Guides a robot's 5 kg battery on to a plug-in socket and holds it there. Datum: the middle of the pack's front lower edge; y rearward, z up, mm.

- Pack: 140 wide, 240 long, 106 high, pushed in from the rear by hand with up to 100 N.
- None of that force may reach the socket, save what its contacts take to plug in.
- Socket: centre at x = -22, z = 35; flange 64 x 22, seated at y = -5.7 and facing rearward. Its body, 36 x 14, passes through the seat. It floats 1.5 mm each way on two M3-screwed bushes, 50 apart.
- Supports: four 20 mm press-in standoffs, 7.1 mm shank, at x = ±40, y = 33 and 198, flush with the pack's underside.
- A case stands ahead, from y = -9 forward, up to z = 11.
- Braking adds 10 N forward.
- Behind the pack, a screwed hatch closes the way out at y = 244. Its foam pad, squeezed from 6 to 4 mm, keeps the pack from sliding back.
- 300 a year.

The pack needs guiding on four sides and a hard stop in front. One folded sheet gives all of it, in 1.9 mm 5052-H32 cut by laser.

The floor, two sides and two lips form a channel with 0.5 mm of play at each side and above. The lips reach 12.5 mm over the pack, so it can't lift on a bump.

At the front, two ears fold inward from the sides and reach 13 mm in across the pack's front end, over 94 mm of its height. At 50 N each, acting about 8 mm from the bend, they see 400 / (94 x 1.9² / 6) = 7 MPa.

The socket has a tab of its own, folded up from the floor, so the push on the ears doesn't pass through it. It bears only the contacts' plugging force; even the full 100 N, 33 mm above the bend, would give 3300 / (68 x 1.9² / 6) = 81 MPa, well under the 160 MPa at which the sheet may yield. Its window is 40 x 18 mm, which leaves the 36 x 14 mm body 2 mm all round for its float. The tab's front face lies at y = -7.6 and clears the case by 1.4 mm.

CAD program (CadQuery, mm):

```python
"""Battery tray. A channel with two lips that the pack slides in up to two end stops, and a tab for the socket; the pack lies on z = 0, and its front end is at y = -3, so each y here is 3 less than in the brief."""

import cadquery as cq

PLATE = 3.04
SHEET = 1.9
SHEET_BEND = 2  # inside radius
CLEAR = {2: 2.4, 3: 3.4, 4: 4.5, 5: 5.5, 6: 6.6, 8: 9}  # ISO 273 medium clearance holes
SIDES = (1, -1)  # left, right
PAN_Z = 30  # ground clearance
PAN_TOP = PAN_Z + PLATE
BATTERY, BATTERY_PLAY, BATTERY_Y = (140, 240, 106), 0.5, 117  # it slides out backward
BATTERY_STANDOFF, BATTERY_STANDOFF_D = 20, 7.1
BATTERY_Z, BATTERY_FRONT = PAN_TOP + BATTERY_STANDOFF, BATTERY_Y - BATTERY[1] / 2
BATTERY_FEET = [(side * 40, y) for side in SIDES for y in (30, 195)]
BATTERY_LIP = 14
BATTERY_STOP = (13, 6)  # the tray's two end stops: how far each reaches in over the pack, and ends short of its top and bottom
PLUG_AT, PLUG_FLANGE, PLUG_BODY, PLUG_HOLES = (-22, 88), (64, 22, 3), (36, 14, 14), 50  # the socket that the pack slides on to
PLUG_FLOAT, PLUG_BUSH, PLUG_BUSH_HEAD = 1.5, (5, PLUG_FLANGE[2] + 0.2), (11, 1.5)  # it floats on two shouldered bushes
PLUG_TAB = BATTERY_FRONT - 1 - PLUG_BUSH_HEAD[1] - PLUG_BUSH[1]  # so that only its contacts touch the pack


def block(xs, ys, zs):
    """A box from its limits along each axis."""
    (x0, x1), (y0, y1), (z0, z1) = xs, ys, zs
    return cq.Workplane("XY", origin=(x0, y0, z0)).box(x1 - x0, y1 - y0, z1 - z0, centered=False)


def folded(outside, inside, bends):
    """A folded sheet, from the limits of its outside and its inside, and the edges where it bends."""
    outer = block(*outside).edges(bends).fillet(SHEET_BEND + SHEET)
    return outer.cut(block(*inside).edges(bends).fillet(SHEET_BEND))


x, z = PLUG_AT[0], PLUG_AT[1] - BATTERY_Z
reach, short = BATTERY_STOP
side, top = BATTERY[0] / 2 + BATTERY_PLAY, BATTERY[2] + BATTERY_PLAY  # inside faces
inner, outer = (-side, side), (-side - SHEET, side + SHEET)

# the channel, open between its lips
length = (BATTERY_FRONT + 2 * SHEET_BEND, BATTERY_FRONT + BATTERY[1] - 1)
lip = side + SHEET / 2 - BATTERY_LIP
channel = folded((outer, length, (-SHEET, top + SHEET)), (inner, length, (0, top)), "|Y").cut(
    block((-lip, lip), length, (top - SHEET, top + 2 * SHEET))
)

# the two end stops
height = (short, BATTERY[2] - short)
gap = BATTERY[0] / 2 - reach
stops = folded(
    (outer, (BATTERY_FRONT - SHEET, BATTERY_Y), height),
    (inner, (BATTERY_FRONT, BATTERY_Y), height),
    "|Z and <Y",
).cut(block((-gap, gap), (BATTERY_FRONT - 2 * SHEET, BATTERY_FRONT + SHEET), height))

# the tab for the socket
width = (x - PLUG_FLANGE[0] / 2 - 2, x + PLUG_FLANGE[0] / 2 + 2)
tab_top = z + PLUG_FLANGE[1] / 2 + 4
tab = folded(
    (width, (PLUG_TAB - SHEET, BATTERY_Y), (-SHEET, tab_top)),
    (width, (PLUG_TAB, BATTERY_Y), (0, tab_top)),
    "|X and <Y and <Z",
)

feet = cq.Workplane("XY").pushPoints(BATTERY_FEET).circle(BATTERY_STANDOFF_D / 2).extrude(-SHEET)
socket = cq.Workplane("XZ", origin=(x, PLUG_TAB, z))
opening = (
    socket.rect(*[size + 2 * PLUG_FLOAT + 1 for size in PLUG_BODY[:2]])
    .extrude(SHEET, both=True)
    .edges("|Y")
    .fillet(1)
)
screws = socket.rarray(PLUG_HOLES, 1, 2, 1).circle(CLEAR[3] / 2).extrude(SHEET, both=True)

result = channel.union(stops).union(tab).cut(feet).cut(opening).cut(screws)
```
